This piece joins a cast joint housing to the tube of a robot's upper arm. Take the housing's port face as zero, positive toward the tube.

Housing side: a bore of 104 H7 down to −7.9 mm, then 103 H8 to −12 mm. Twelve M4 countersunk screws come in radially at −5.1 mm, the first 15° from a 3.1 mm slot for a 3 mm dowel. The barrel round the port is 116 mm across.

Tube side: the tube starts at +12.5 mm, is 102 mm outside and 96.4 mm inside for 26 mm, and will be bonded. A 4 mm dowel crosses it at +25 mm, opposite the slot.

Three 2.6 mm wires pass through. The joint must be tight to IP54 and carry 180 N m in bending or twist. Yearly need: 1,000.

Both fits lie on one axis, so the part is turned from 6061-T6, and all its radial holes are drilled in one jig. That way the tube's dowel is clocked to the port's.

The spigot is 103.96 mm, stepping down to 102.96 mm at its nose. The O-ring sits on the smaller nose, so it passes the port's screw holes and slot without touching them. Its 1.5 mm cord is squeezed by up to 22%.

The bore here is only 81 mm. The 11.5 mm wall lets the twelve M4 holes stay blind, so no thread leaks past the seal. Twist of 180 N m puts about 290 N on each screw.

Toward the tube the outside tapers from 116 to 104.5 mm, with 2 mm blends. The sleeve is 96.2 mm by 25 mm, leaving 0.1 mm a side for adhesive; 180 N m of twist shears it at 0.5 MPa. Its bore opens to 91 mm to save weight.

CAD program (CadQuery, mm):

```python
"""Large collar."""

import math
import cadquery as cq

PITCH = 0.7
SLIP = 0.04  # play of a pilot, taken off the shaft
TIGHT = 0.02  # interference of a dowel or a bearing's ring
BREAK = 0.3  # broken edge
LEAD_IN = 0.5
PORT_SCREWS = 12
PORT_DOWEL = (3, 8)
PORT_DOWEL_SUNK = 4.5
PORT_STEP = 1
PORT_CORD_GROOVE = 2
PORT_CORD_DEPTH = 1.15
SLEEVE, SLEEVE_GAP, TUBE_DOWEL = 25, 0.1, (4, 6)  # the collar's sleeve is bonded in the tube and clocked by a dowel
COLLAR_BLEND = 2

barrel_d = 116  # barrel and side port
tube_d = 102
collar_length = 12.5  # from the port's face to the tube
tube_wall, sleeve_bore, tube_dowel_turn = 3, 91, 180
spigot_d, spigot, spigot_bore = 104, 12, 81
port_screw, port_screw_at, port_thread = (4, 12), 5.1, 7.8
port_step_at, port_ring_at = 7.9, 10.3

tube_seat = tube_d - 2 * tube_wall + 0.4
port_seal_d = spigot_d - PORT_STEP


def broken(corners):
    """A closed outline of (diameter, z) corners; a third number chamfers that corner."""
    points = []
    for k, (d, z, *size) in enumerate(corners):
        for other in (corners[k - 1], corners[(k + 1) % len(corners)]) if size else ():
            share = size[0] / math.hypot((other[0] - d) / 2, other[1] - z)
            points.append((d + (other[0] - d) * share, z + (other[1] - z) * share))
        points += [] if size else [(d, z)]
    return points


def cord_groove(d, z, width, depth):
    half, floor = width / 2, d - 2 * depth
    return [(d, z - half), (floor, z - half), (floor, z + half), (d, z + half)]


def round_about(count, d, z, start=0):
    """Places round a cylinder; their x points outward."""
    return cq.Workplane("XY", origin=(0, 0, z)).polarArray(d / 2, start, 360, count)


def drill(spots, d, depth):
    """The material that a hole pattern takes away."""
    hole = cq.Solid.makeCylinder(d / 2, depth + 0.05, cq.Vector(0.05, 0, 0), cq.Vector(-1, 0, 0))
    return spots.eachpoint(lambda spot: hole.moved(spot), useLocalCoordinates=True)


# The spigot's end. Its O-ring is smaller than the port's mouth, and so passes screw holes and slot untouched.
nose, step = port_seal_d - SLIP, -port_step_at
spigot_nose = [
    (nose, 0.2 - spigot, BREAK),
    *cord_groove(nose, -port_ring_at, PORT_CORD_GROOVE, PORT_CORD_DEPTH),
    (nose, step),
    (spigot_d - SLIP, step + PORT_STEP / 2),
]

# Its two corners, where the tube is thinner than the port.
collar_cone = [(barrel_d, 5), (tube_d + 2.5, 11)]

sleeve_d, far = tube_seat - 2 * SLEEVE_GAP, collar_length + SLEEVE
outside = [
    *spigot_nose,
    (spigot_d - SLIP, 0),
    (barrel_d, 0, BREAK),
    *collar_cone,
    (collar_cone[-1][0], collar_length, BREAK),
    (sleeve_d, collar_length),
    (sleeve_d, far, LEAD_IN),
]
inside = [
    (spigot_bore, 0.2 - spigot, LEAD_IN),
    (spigot_bore, 2),
    (sleeve_bore, 2),
    (sleeve_bore, far, LEAD_IN),
]

collar = (
    cq.Workplane("XZ")
    .polyline([(d / 2, z) for d, z in broken(outside + inside[::-1])])
    .close()
    .revolve(360, (0, 0), (0, 1))
)
for d, z in collar_cone:
    collar = (
        collar.edges("%CIRCLE")
        .filter(lambda edge: abs(edge.Center().z - z) + abs(2 * edge.radius() - d) < 0.01)
        .fillet(COLLAR_BLEND)
    )

# All are blind, so that none passes the O-ring by.
port_spots = round_about(PORT_SCREWS, spigot_d, -port_screw_at, 180 / PORT_SCREWS)
port_dowel_spot = round_about(1, spigot_d, -port_screw_at)
collar = (
    collar.cut(drill(port_spots, port_screw[0] - PITCH, port_thread + 3 * PITCH))
    .cut(drill(port_spots, port_screw[0], port_thread))
    .cut(drill(port_dowel_spot, PORT_DOWEL[0] - TIGHT, PORT_DOWEL_SUNK + 1))
)

# One jig holds them all, so that the tube's dowel clocks the port's.
tube_dowel_spot = round_about(1, tube_d, collar_length + SLEEVE / 2, tube_dowel_turn)
collar = collar.cut(drill(tube_dowel_spot, TUBE_DOWEL[0] - TIGHT, TUBE_DOWEL[1]))

result = collar
```
